The rear half of a plug-in surge protector's case is yours. It is closed at the factory and never reopened.

Take the centre of the front panel's surface as datum, depth backward. The front half ends at depth 1.6 with a flat back. Two ribs on it, outer faces at x ±21.2 and 27.6 mm high, press on the front of a board 42.4 x 27.6 x 1.6, whose back lies at 6.6. Nothing yet supports the board from behind, and solder ends stand 1 mm out of it.

Three 2 mm pins leave the board's back at (-10, ±7) and (-14, 0). The case slides into a bay 46 x 31.1 with R2 corners and a floor at depth 11. Pulling it out drags the pins back with up to 45 N in all.

Mains is inside, and users hold the case in their hand. It must be self-extinguishing. We need 20,000 a year.

A tray in PC-ABS V0, injection moulded, encloses everything but the pins. Its rim is welded to the front half, which seals the mains parts in and needs no screws.

Outside it is 45.4 x 30.5 mm, 0.3 clear of the bay on each side, and it stops 0.2 mm short of the bay's floor so that it never sets the depth. The back edge is bevelled 0.6 mm to find the bay. Walls and floor are 1.2 mm, with 0.5 degrees of draft.

Four ledges, 3 mm high, rise from the floor under the board's ends. They take the pins' pull. The pins stand nearer one end, so its two ledges take about 35 N on patches of 1.8 x 1.2 mm, which is 8 MPa. They also hold the solder ends 2 mm off the floor.

The pins pass through 2.3 mm holes, with 0.15 mm of play all round. That is too little: the board has about 0.26 mm of play in x and 0.2 mm in y between the tray's walls, so the pins meet their holes first and the case can load them sideways. The holes must be opened to 3 mm before the tray is made; 0.5 mm all round then leaves the walls to stop the board, even with pins soldered slightly off centre.

The model, in OpenSCAD:

```openscad
// Surge base. The origin is the centre of the front panel's surface; z points forward, so depths are negative.

$fn = 96;

HEIGHT = 43.5;
WALL = 1.5;
BEAD = 1;
RIDGE_T = 1.3;
SKIN = 1.6;
PLAY = 0.2;
SLIDE = 0.3;
DRAFT = 0.5;
RIB = 1.2;
ROOT_R = 0.4;
TONGUE_H = HEIGHT - 2 * (WALL + SLIDE);
BEAD_GAP = TONGUE_H - 2 * (RIDGE_T + SLIDE + BEAD);
BACK_H = BEAD_GAP - 2 * SLIDE;
PIN_T = 2;
PIN_SPAN = 14;
EARTH_OFF = 4;
POLES = [
    [-EARTH_OFF / 2, -PIN_SPAN / 2],  // line
    [EARTH_OFF / 2, 0],               // earth
    [-EARTH_OFF / 2, PIN_SPAN / 2],   // neutral
];
BOARD = [42.4, 27.6];
BOARD_T = 1.6;
BOARD_Z = -5;
BAY = [46, BACK_H - 2 * WALL];
BAY_R = 2;
SOCKET_X = -12;
SOCKET_Z = -11;
PINS = [for (p = POLES) [SOCKET_X - p.x, p.y]];
BASE = [for (size = BAY) size - 2 * SLIDE];
BASE_Z = SOCKET_Z + PLAY;
LEG_PLAY = 0.3;
EPS = 0.01;

// Corner radius at height z of a wall that narrows downwards from the rim
function drafted(radius, z) = radius + (z + SKIN) * tan(DRAFT);

// Rounded block whose corners are the revolved profile; radius is that at the rim
module rounded_block(size, radius, profile) {
    hull()
        for (x = [-1, 1], y = [-1, 1])
            translate([x * (size.x / 2 - radius), y * (size.y / 2 - radius), 0])
                rotate_extrude()
                    polygon(profile);
}

module base() {
    chamfer_z = BASE_Z + RIB / 2;
    rounded_block(BASE, BAY_R, [
        [0, BASE_Z],
        [drafted(BAY_R, BASE_Z) - RIB / 2, BASE_Z],
        [drafted(BAY_R, chamfer_z), chamfer_z],
        [BAY_R, -SKIN],
        [0, -SKIN],
    ]);
}

module hollow() {
    radius = BAY_R - RIB;
    floor_z = BASE_Z + RIB;
    root_z = floor_z + ROOT_R;
    root_x = drafted(radius, root_z) - ROOT_R / cos(DRAFT);
    steps = 24;
    rounded_block([for (size = BASE) size - 2 * RIB], radius, concat(
        [[0, floor_z]],
        [for (i = [0:steps])
            let (a = (90 - DRAFT) * i / steps)
            [root_x + ROOT_R * sin(a), root_z - ROOT_R * cos(a)]],
        [[drafted(radius, -SKIN + EPS), -SKIN + EPS], [0, -SKIN + EPS]]
    ));
}

// ledges under the board's ends
module ledges() {
    bottom = BASE_Z + RIB - EPS;
    height = BOARD_Z - BOARD_T - bottom;
    for (x = [-1, 1], y = [-1, 1])
        translate([x * (BOARD.x - RIB) / 2, y * BOARD.y / 4, bottom + height / 2])
            cube([2 * RIB, RIB, height], center = true);
}

module pin_holes() {
    for (p = PINS)
        translate([p.x, p.y, BASE_Z - EPS])
            cylinder(d = PIN_T + LEG_PLAY, h = RIB + 2 * EPS);
}

// Shuts the cartridge; its rim is welded to the cover, and only the three pins come through
difference() {
    union() {
        difference() {
            base();
            hollow();
        }
        ledges();
    }
    pin_holes();
}
```
